- Stiffens the thin upper skin of a wing's centre section between its ribs.
- Datum: x = 0 at mid-span, y aft from the leading edge, z up from the flat underside, in mm.
- The 0.2 mm skin lies outside. Its contour runs straight between the corners (y, z) = (225, 0.5), (116.5, 26.3), (45, 26.3), (10.5, 19) and (0, 9.6), with the middle three rounded to radii of 400, 180 and 38. So it is flat at z = 26.3 only from about y = 64 to 70.
- Ribs stand 37 apart from x = ±65 outward. Between them is a centre box, with webs at x = ±40 and ±64 and cross walls at y = 32, 80 and 170. End ribs have their inner faces at x = ±397.
- The lower side's stiffening layer has its top at z = 2.25.
- Passing through: bolt wells 11 across at (±40, 45) and (±40, 158), and round pads 10 across at (±56, 84) and (0, 80).
- Air pressure reaches about 1 kPa in a 4 g pull-up. Weight matters.
- 120 needed each year.

Between ribs 37 mm apart, a 0.2 mm skin alone would ripple. A light layer behind it adds depth for little mass, so I choose structural foam sheet of 150 kg/m³, 2 mm thick. The widest bay lies over the centre box, 80 mm between webs. Even there, and without the skin's help, 1 kPa bends it by at most 0.001 × 80² / 8 = 0.8 N·mm per mm of width. That is 1.2 MPa, under a third of the 4 MPa or so that this foam bears.

The sheet is cut flat and bent hot to the wing's curve, which needs only a simple form. It is 794 mm long and fits between the end ribs. It lies 0.25 mm inside the wing's contour, leaving 0.05 mm for glue under the skin.

At the rear it stops at y = 208, where its inner face comes down to the lower layer. The holes are 1 mm larger than the wells and pads, and are cut square to the curved back.

CAD program (build123d, mm):

```python
"""Centre wing upper liner."""

import math
from build123d import *

PLY = 3
CHORD = 225
JOINT_X = 400
UPPER = [(CHORD, 0.5, 0), (116.5, 26.3, 400), (45, 26.3, 180), (10.5, 19, 38), (0, 9.6, 4), (0, 7.3, 0)]
SKIN = 0.2
CORE_INSET = 0.25
LINER = 2
LINER_END = 208
BOLTS = [(x, y) for y in (45, 158) for x in (40, -40)]
BOLT_WELL = 11
ANTENNAS = [(56, 84), (-56, 84)]
THUMB_Y = 80
PAD_D = 10


def tan(degrees):
    return math.tan(math.radians(degrees))


def contour(corners, inset=0.0):
    """Straights and arcs along rounded corners, moved inward by inset."""
    points = [Vector(u, v) for u, v, _ in corners]
    ways = [(b - a).normalized() for a, b in zip(points, points[1:])]
    inward = [Vector(-way.Y, way.X) * inset for way in ways]
    edges, last = [], points[0] + inward[0]
    for k in range(1, len(points) - 1):
        leg = corners[k][2] * tan(ways[k - 1].get_angle(ways[k]) / 2)
        start, end = points[k] - ways[k - 1] * leg + inward[k - 1], points[k] + ways[k] * leg + inward[k]
        edges += [Edge.make_line(last, start), Edge.make_tangent_arc(start, ways[k - 1], end)]
        last = end
    return [*edges, Edge.make_line(last, points[-1] + inward[-1])]


def on_back(x, y):
    """The plane that touches the wing's back at x, y."""
    edge = next(e for e in contour(UPPER) if (e @ 1).X <= y)
    point = edge.find_intersection_points(Axis((y, 0, 0), (0, 1, 0)))[0]
    way = edge.tangent_at(point)
    return Plane((x, point.X, point.Y), (1, 0, 0), (0, way.Y, -way.X))


def cut_short(corners, start, end):
    """The part of a contour between two places along the chord, each on a straight."""
    def at(y):
        a, b = next((a, b) for a, b in zip(corners, corners[1:]) if min(a[0], b[0]) < y < max(a[0], b[0]))
        return y, a[1] + (b[1] - a[1]) * (y - a[0]) / (b[0] - a[0]), 0

    return [at(start), *[corner for corner in corners if min(start, end) < corner[0] < max(start, end)], at(end)]


UPPER_LINER = cut_short(UPPER, LINER_END, 1.4)


def skin(corners, start, end, inset=0.0, thick=SKIN):
    outer, inner = contour(corners, inset), contour(corners, inset + thick)
    with BuildPart() as sheet:
        with BuildSketch(Plane.YZ.offset(start)):
            add(Face(Wire([*outer, *inner, Edge.make_line(outer[0] @ 0, inner[0] @ 0), Edge.make_line(outer[-1] @ 1, inner[-1] @ 1)])))
        extrude(amount=end - start)
    return sheet.part


BACK_HOLES = [*[(x, y, BOLT_WELL + 1) for x, y in BOLTS], *[(x, y, PAD_D + 1) for x, y in (*ANTENNAS, (0, THUMB_Y))]]

with BuildPart() as liner:
    add(skin(UPPER_LINER, PLY - JOINT_X, JOINT_X - PLY, CORE_INSET, LINER))
    for x, y, d in BACK_HOLES:
        with Locations(on_back(x, y)):
            Hole(d / 2, 2 * LINER)

result = liner.part
```
